This piece sits between a travelling carriage and a lathe headstock that must be brought into line with a second spindle at assembly. Measure from the carriage's pilot bore: X along the spindle, U across it, W up from the carriage face.

- Carriage: bore 60, 8 deep, at the origin; 10 mm dowel standing 12 high at X 100; M16 threads at X ±80, U ±55.
- A sheet cover round the foot leaves an opening X −164 to 129, U −85 to 99. A fixed strip beside it reaches W 7.5 from U 103 on.
- A 6 mm oil tube runs over the cover at U 30, from X 146 outward, and reaches W 10.
- A sheet hood round headstock and riser comes down to W 10. Inside it is free from U −101 to 231, and its front plate is screwed to the headstock's front, on X −180.
- Headstock: its foot covers X −180 to 198, U −83 to 213, on W 62; M16 screws at X −137, 8 and 153, U −65 and 195.
- The headstock must be adjustable sideways and in height.
- Cutting force 4 kN, acting 230 above the headstock's foot.

We build 40 a year.

The headstock's foot is larger than the opening in the cover, so the riser has a small foot and a wide top. The foot is 12 mm high, which lifts the top 4.5 mm clear of the fixed strip and 2 mm clear of the oil tube. The top is 50 mm thick, because it carries the headstock beyond the foot on every side. Its front end stays as cast, so it ends at X −176, 4 mm behind the hood's front plate: on X −180, any excess would hold the plate off the headstock.

It is a GJL-300 sand casting, stress-relieved before milling so that the seat stays true. A 6 mm spigot and the dowel fix it on the carriage. The four M16 screws are sunk 32 mm below the seat, since the headstock stands over them.

For alignment, a lip 22 mm high runs along each side with 1.5 mm of room beside the headstock. Two M8 jack screws in each lip push it into line, and the seat is scraped to centre height. Scraping only lowers it, so it is milled to W 62.15: at W 62, a headstock that comes out low would leave nothing to scrape. Three 36 mm holes outside the foot hold the casting down while the seat is milled.

The holes must not take slings: the centre of gravity, at X 7, U 60, lies 23 mm outside their triangle, and the 48 kg piece would tip. So the seat has an M16 thread, 30 deep, over that point for an eye bolt; the headstock's own threads lie too near the lips to turn one in. Until it is tapped, the casting is lifted in two slings passed round it, one near each end.

The model, in build123d:

```python
"""Sub riser, in the lathe's own coordinates: the brief's datum is at (780, -65, -292), with X, U and W along x, y and z."""

from build123d import *

MAIN_NOSE_X, NOSE_TO_NOSE = -690, 1148
SUB_NOSE_X = MAIN_NOSE_X + NOSE_TO_NOSE
SHEET = 2
PLATE = 3
PLAY = 0.04
PRESS = 0.02
STOCK = 4
LEAD_IN = 1
HEADSTOCK_SEAT_W = -230
DECK = 50
HEADSTOCK_Z = (-520, -142)
HEADSTOCK_FOOT = 148
MIDDLE_COVER = [(-200, -325), (-200, -309), (-160, -290), (50, -290), (50, -312)]
ORIGIN = Location()
PX = (1, 0, 0)
NX = (-1, 0, 0)
PY = (0, 1, 0)
NY = (0, -1, 0)
PZ = (0, 0, 1)
CUT = Mode.SUBTRACT


def frame(origin, z, x=None):
    return Plane(origin, x_dir=x or (PY if abs(z[0]) > 0.99 else Vector(PX) - Vector(z) * z[0]), z_dir=z).location


def about(middle, half):
    return middle - half, middle + half


def grown(span, by):
    return span[0] - by, span[1] + by


SUB_SPINDLE = frame((SUB_NOSE_X, 0, 0), NX, NY)
PITCH = {4: 0.7, 5: 0.8, 6: 1, 8: 1.25, 10: 1.5, 12: 1.75, 16: 2}
CLEARANCE = {4: 4.5, 5: 5.5, 6: 6.6, 8: 9, 10: 11, 12: 13.5, 16: 17.5}
LONG_PATTERN, WIDE_CLEARANCE = 800, {5: 6.8, 6: 7.8, 10: 12.5, 12: 14.5}  # holes far apart in a panel take up the scatter of the frame behind it
COUNTERBORE = {4: 8, 5: 10, 6: 11, 8: 15, 10: 18, 12: 20, 16: 26}


class Screws:
    """A pattern of screws: each place is under a head, with z out of the work; grip is what they pass before their thread."""
    def __init__(self, d, length, grip, places, sunk=0, head="Cap"):
        self.d, self.length, self.grip, self.places, self.sunk, self.head = d, length, grip, places, sunk, head

    def at(self, *frames):
        return Screws(self.d, self.length, self.grip, [f * p for f in frames for p in self.places], self.sunk, self.head)

    @property
    def clearance(self):
        long = self.grip <= 2 * PLATE and max((place.position - self.places[0].position).length for place in self.places) > LONG_PATTERN
        return (WIDE_CLEARANCE if long else CLEARANCE)[self.d]

    @property
    def name(self):
        return f"{self.head} screw M{self.d}x{self.length}"


def grid(xs, ys, zs, way=PZ):
    return [frame((x, y, z), way) for x in xs for y in ys for z in zs]


RISER_SCREWS = Screws(16, 55, 30, grid((700, 860), (-120, -10), [HEADSTOCK_SEAT_W - 32]), 32 + STOCK)  # the counterbores run on past the seat
HEADSTOCK_SCREWS = Screws(16, 55, 30, grid((-130, 130), [HEADSTOCK_SEAT_W + 30], (-475, -330, -185), PY))
GUIDE_PIN = (10, 24)


def block(x, y, z, mode=Mode.ADD, at=ORIGIN):
    """A box between the two values of each span."""
    with Locations(*[place * Pos(sum(x) / 2, sum(y) / 2, sum(z) / 2) for place in (at if isinstance(at, (list, tuple)) else [at])]):
        Box(abs(x[1] - x[0]), abs(y[1] - y[0]), abs(z[1] - z[0]), mode=mode)


def section_plane(axis, span):
    """The plane at the start of a span. Its coordinates are (y, z) across X, (x, z) across Y and (x, y) across Z."""
    return {"X": Plane.YZ.offset(min(span)), "Y": Plane.XZ.offset(-max(span)), "Z": Plane.XY.offset(min(span))}[axis]


def pull(sketch, axis, span, mode=Mode.ADD, at=ORIGIN):
    """Extrudes a sketch over a span of an axis."""
    plane = Plane(at * section_plane(axis, span).location)
    extrude(plane * sketch, abs(span[1] - span[0]), dir=plane.z_dir, mode=mode)


def rod(d, axis, span, centres=((0, 0),), mode=Mode.ADD, at=ORIGIN):
    with BuildSketch() as section:
        with Locations(*centres):
            Circle(d / 2)
    pull(section.sketch, axis, span, mode, at)


def outline(corners, radius=0):
    """A polygon with rounded corners; a corner's third value is its own radius."""
    with BuildSketch() as section:
        Polygon(*[c[:2] for c in corners], align=None)
        radii = [c[2] if len(c) > 2 else radius for c in corners]
        for r in sorted(set(radii) - {0}):
            fillet([section.vertices().sort_by_distance((*c[:2], 0))[0] for c, own in zip(corners, radii) if own == r], r)
    return section.sketch


def prism(corners, axis, span, mode=Mode.ADD, radius=0, at=ORIGIN):
    pull(outline(corners, radius), axis, span, mode, at)


def oblong(a, b):
    return [(a[0], b[0]), (a[1], b[0]), (a[1], b[1]), (a[0], b[1])]


def turned(profile, mode=Mode.ADD, at=ORIGIN):
    """Revolves (diameter, z) corners about z."""
    with BuildPart(mode=Mode.PRIVATE) as body:
        revolve(Plane.XZ * outline([(d / 2, *rest) for d, *rest in profile]), Axis.Z)
    add([place * body.part for place in (at if isinstance(at, (list, tuple)) else [at])], mode=mode)


def stepped(start, *steps, mode=Mode.ADD, at=ORIGIN):
    """A shaft or bore from z = start, in steps of (diameter, z at its end)."""
    profile = [(0, start)]
    for d, z in steps:
        profile += [(d, profile[-1][1]), (d, z)]
    turned([*profile, (0, profile[-1][1])], mode, at)


def drill(*patterns, mode=CUT):
    """Clearance holes, counterbored where the heads are sunk."""
    for s in patterns:
        stepped(-s.grip, (s.clearance, 0), *([(COUNTERBORE[s.d], s.sunk)] if s.sunk else []), mode=mode, at=s.places)


def tap(*patterns, mode=CUT):
    """Tapped holes: the thread runs two pitches past the screw, and the drill two more."""
    for s in patterns:
        core, end = s.d - PITCH[s.d], -s.length - 2 * PITCH[s.d]
        floor = end - 2 * PITCH[s.d]
        turned([(0, 1 - s.grip), (s.d, 1 - s.grip), (s.d, end), (core, end), (core, floor), (0, floor - 0.3 * core)], mode, s.places)


def blend(radius, where=lambda middle: True):
    """Fillets the inside corners of a casting."""
    fillet([edge for edge in edges() if where(edge.position_at(0.5)) and edge.is_interior], radius)


class Flat:
    """A milled face: the box goes, and the face that it leaves looks along way."""

    def __init__(self, x, y, z, way, at=ORIGIN):
        self.x, self.y, self.z, self.way, self.at = x, y, z, way, at

    def room(self):
        block(self.x, self.y, self.z, at=self.at)


class Spigot:
    """A round boss of that height on a face milled out to reach; z of at points out of the face."""

    def __init__(self, at, d, height, reach):
        self.at, self.d, self.height, self.reach = at, d, height, reach

    def room(self):
        turned(oblong((self.d, self.reach), (0, self.height)), at=self.at)


class Bore:
    """Seats in line, as (diameter, depth), behind a lead-in; z of at points out of the work."""

    def __init__(self, at, steps, lead_in=LEAD_IN):
        self.at, self.steps, self.lead_in = at, steps, lead_in

    def room(self):
        d = self.steps[0][0]
        stepped(0, *[(seat, -depth) for seat, depth in self.steps], at=self.at)
        if self.lead_in:
            turned([(0, 0), (d + 2 * self.lead_in, 0), (d, -self.lead_in), (0, -self.lead_in)], at=self.at)


class Port:
    def __init__(self, d, pitch, depth):
        self.d, self.pitch, self.depth = d, pitch, depth

    @property
    def core(self):
        return round(self.d - self.pitch, 1)


JACK_PORT, EYE_BOLT = Port(8, PITCH[8], 17), Port(16, PITCH[16], 30)


class Drilling:
    """A drilled passage, with a tapped port at its mouth if it has one; z of at points out of the work."""

    def __init__(self, at, d, depth, port=None):
        self.at, self.d, self.depth, self.port = at, d, depth, port

    @property
    def drills(self):
        return [*([(self.port.core, self.port.depth + 2 * self.port.pitch)] if self.port and self.port.core > self.d else []), (self.d, self.depth)]

    def room(self):
        for d, depth in self.drills:
            turned([(0, 0), (d, 0), (d, -depth), (0, -depth - 0.3 * d)], at=self.at)
        if self.port:
            rod(self.port.d, "Z", (-self.port.depth, 0), at=self.at)


class Drilled:
    def __init__(self, screws):
        self.screws = screws

    def room(self):
        drill(self.screws, mode=Mode.ADD)


class Tapped:
    """The threads of a pattern of screws: blind, or through a wall of that thickness."""

    def __init__(self, screws, through=0):
        self.screws, self.through = screws, through

    def room(self):
        if self.through:
            stepped(-self.screws.grip - self.through, (self.screws.d, -self.screws.grip), at=self.screws.places)
        else:
            tap(self.screws, mode=Mode.ADD)


def cut_away(*features):
    rooms = []
    for feature in features:
        with BuildPart(mode=Mode.PRIVATE) as room:
            feature.room()
        rooms += room.solids()
    add(rooms, mode=CUT)


def tapped_hole(at, port):
    return Drilling(at, port.core, port.depth + 2 * port.pitch, port)


def dowel_holes(places, depth=GUIDE_PIN[1] / 2 + 2):
    """In the mating piece, a push fit."""
    return [Bore(place * Rot(180, 0, 0), [(GUIDE_PIN[0] + PRESS, depth)], 0) for place in places]


RISER_FOOT, RISER_SEAT_W, RISER_X = ((620, 905), (-146, 30)), MIDDLE_COVER[2][1] - SHEET, sorted(SUB_NOSE_X - z for z in HEADSTOCK_Z)
RISER_PILOT, RISER_PIVOT = 60, Pos(780, -65, RISER_SEAT_W)
RISER_DOWEL, RISER_HALF, RISER_LIP, JACK_ROOM = [Pos(100, 0) * RISER_PIVOT], 163, 22, 1.5
JACK_PLACES = [frame((x, side * RISER_HALF, HEADSTOCK_SEAT_W + RISER_LIP / 2), (0, side, 0)) for x in grown(RISER_X, -75) for side in (-1, 1)]
SLING_HOLE, SLING_PLACES = 36, ((690, 75), (870, 75), (942, -65))  # not for slings, despite the name: they only hold the casting down
HOOD_GAP = 4  # the front end stays as cast, this far behind the hood's front plate
SCRAPE = 0.15  # left on the seat for scraping to centre height
LIFTING_PLACE = Pos(787, -5, HEADSTOCK_SEAT_W + SCRAPE)  # over the centre of gravity


def sub_riser_casting():
    with BuildPart() as riser:
        prism(oblong((RISER_X[0] + HOOD_GAP, RISER_X[1]), about(0, RISER_HALF)), "Z", (HEADSTOCK_SEAT_W - DECK, HEADSTOCK_SEAT_W + RISER_LIP), radius=10)
        prism(oblong(*RISER_FOOT), "Z", (RISER_SEAT_W - 6, HEADSTOCK_SEAT_W - DECK), radius=12)
        blend(4)
        block(RISER_X, about(0, HEADSTOCK_FOOT + JACK_ROOM - STOCK), (HEADSTOCK_SEAT_W + STOCK, HEADSTOCK_SEAT_W + RISER_LIP), CUT)
        stepped(RISER_SEAT_W, (SLING_HOLE, HEADSTOCK_SEAT_W - 8), (SLING_HOLE + 20, HEADSTOCK_SEAT_W + STOCK), mode=CUT, at=[Pos(*place) for place in SLING_PLACES])
    return riser.part


def sub_riser_cuts():
    """Pilot and dowel fix it on the carriage; the pilot is 6 high, since its cut runs 1 past the cast foot. Its seat is scraped to centre height, and four jack screws in its lips bring the headstock into line."""
    return [Spigot(RISER_PIVOT * Rot(180, 0, 0), RISER_PILOT - PLAY, 7, 400), Flat(grown(RISER_X, 30), about(0, HEADSTOCK_FOOT + JACK_ROOM), (HEADSTOCK_SEAT_W + SCRAPE, HEADSTOCK_SEAT_W + RISER_LIP), PZ),
            Drilled(RISER_SCREWS), tapped_hole(LIFTING_PLACE, EYE_BOLT), Tapped(HEADSTOCK_SCREWS.at(SUB_SPINDLE)), *dowel_holes(RISER_DOWEL), *[tapped_hole(place, JACK_PORT) for place in JACK_PLACES]]


with BuildPart() as riser:
    add(sub_riser_casting())
    cut_away(*sub_riser_cuts())

result = riser.part
```
